The lift carriage of a driverless forklift runs between two upright channels and is put in from above. This part then joins the tops of the channels, so that they can't spread; 150 are needed a year. From the truck's middle and the rear face of the bulkhead, which stands in front and rises past this part: each channel reaches back 103 mm, and sideways from 215.5 to 257.5 mm. In each top are two M8 threads, 249.5 mm from the middle, and 14.5 and 88.5 mm from the bulkhead. With the load 50 mm off centre, the carriage's upper roller pushes a channel outward with 1 kN. At full lift the carriage stops 100 mm below the channel tops, and that gap must stay open for a hand.

The carriage has to come out again for service, so the tie is screwed on. I lay a flat plate on top of the channels and let nothing hang below it, which keeps the 100 mm for a hand.

It is laser-cut from 10 mm S235. The ends cover the channels for their full depth and take two screws each, 74 mm apart, so each corner is held against turning as well as pulling. The threads lie close to the channels' outer faces, which leaves only 3.5 mm of plate outside the 9 mm holes; the clamped screws pass the 1 kN on by friction, so that edge needn't bear it.

Between the channels the plate is cut back to a strip 50.5 mm wide, which saves about 1.7 kg. The strip's middle lies 25 mm off the line of the pull, so it sees 1,000 N / 505 mm² + 1,000 N × 25 mm / 4,250 mm³ = 8 MPa. A 1 mm gap to the bulkhead lets the tie drop in freely.

The model, in build123d:

```python
"""Mast tie.

x runs rearward, with the bulkhead's rear face at x = 360; y = 0 is the truck's middle, and the plate lies on the channel tops at z = 0.
"""

import math
from build123d import *

BODY_DEPTH = 360
EDGE_BREAK = 0.25  # on the long cut edges that a hand meets
FORK_SPAN = 685
FORK_W = 170
FORK_T = 6
FORK_Y = (FORK_SPAN - FORK_W) / 2
RIB_T = 20
RIB_Y = FORK_W / 2 - FORK_T - RIB_T / 2  # each side of a fork's middle
PLATE_Y = FORK_Y - RIB_Y  # the inner ribs are also the roller plates
MAST_W, MAST_H, MAST_WALL = 103, 42, 16  # precision mast channel, sold with its running faces machined
MAST_X = BODY_DEPTH + MAST_W / 2
GUIDE_REACH = 41
GUIDE_SHIM = 2
MAST_Y = PLATE_Y + RIB_T / 2 + GUIDE_SHIM + GUIDE_REACH + MAST_WALL
TIE_T, TIE_SCREW_PITCH = 10, 74
CLEAR = {3: 3.4, 4: 4.5, 5: 5.5, 6: 6.6, 8: 9, 10: 11, 12: 13.5}
CUT = Mode.SUBTRACT
SIDES = (-1, 1)


def holes(d, points):
    with Locations(*points):
        Circle(d / 2, mode=CUT)


def shape(*corners):
    """A face through corners (x, y) or (x, y, radius)."""
    edges, ends = [], []
    for before, here, after in zip(corners[-1:] + corners[:-1], corners, corners[1:] + corners[:1]):
        p = Vector(*here[:2])
        a, b = (Vector(*before[:2]) - p).normalized(), (Vector(*after[:2]) - p).normalized()
        radius, half = here[2] if len(here) > 2 else 0, math.radians(a.get_angle(b)) / 2
        ends.append((p + a * (radius / math.tan(half)), p + b * (radius / math.tan(half))))
        if radius:
            edges.append(Edge.make_three_point_arc(ends[-1][0], p + (a + b).normalized() * (radius / math.sin(half) - radius), ends[-1][1]))
    edges += [Edge.make_line(p[1], q[0]) for p, q in zip(ends, ends[1:] + ends[:1]) if (p[1] - q[0]).length > 1e-6]
    face = Face(Wire(edges))
    return face if face.normal_at().Z > 0 else -face


def mirrored(*corners):
    """Corners on the +y side, followed by their mirror images."""
    return (*corners, *[(c[0], -c[1], *c[2:]) for c in corners[::-1]])


def break_edges(part, size):
    """Chamfers the square outside edges of a cut piece."""
    if not size:
        return
    normals = {}
    for face in part.faces():
        for edge in face.edges().filter_by(lambda e: not e.is_closed):
            normals.setdefault(edge, []).append(face.normal_at(edge @ 0.5))
    chamfer([edge for edge, n in normals.items() if n[0].get_angle(n[-1]) > 75 and not part.is_inside(edge @ 0.5 + (n[0] - n[-1]) * 0.05)], size)


TIE_SCREWS = [(MAST_X + i * TIE_SCREW_PITCH / 2, s * (MAST_Y - MAST_WALL / 2)) for s in SIDES for i in SIDES]
edge = EDGE_BREAK

inner = MAST_Y - MAST_H
with BuildPart() as tie:
    with BuildSketch():
        add(shape(*mirrored((BODY_DEPTH + 1, MAST_Y, 3), (BODY_DEPTH + MAST_W, MAST_Y, 5), (BODY_DEPTH + MAST_W, inner - 4, 5), (MAST_X, inner - 4, 6))))
        holes(CLEAR[8], TIE_SCREWS)
    extrude(amount=TIE_T)
    break_edges(tie.part, edge)

result = tie.part
```
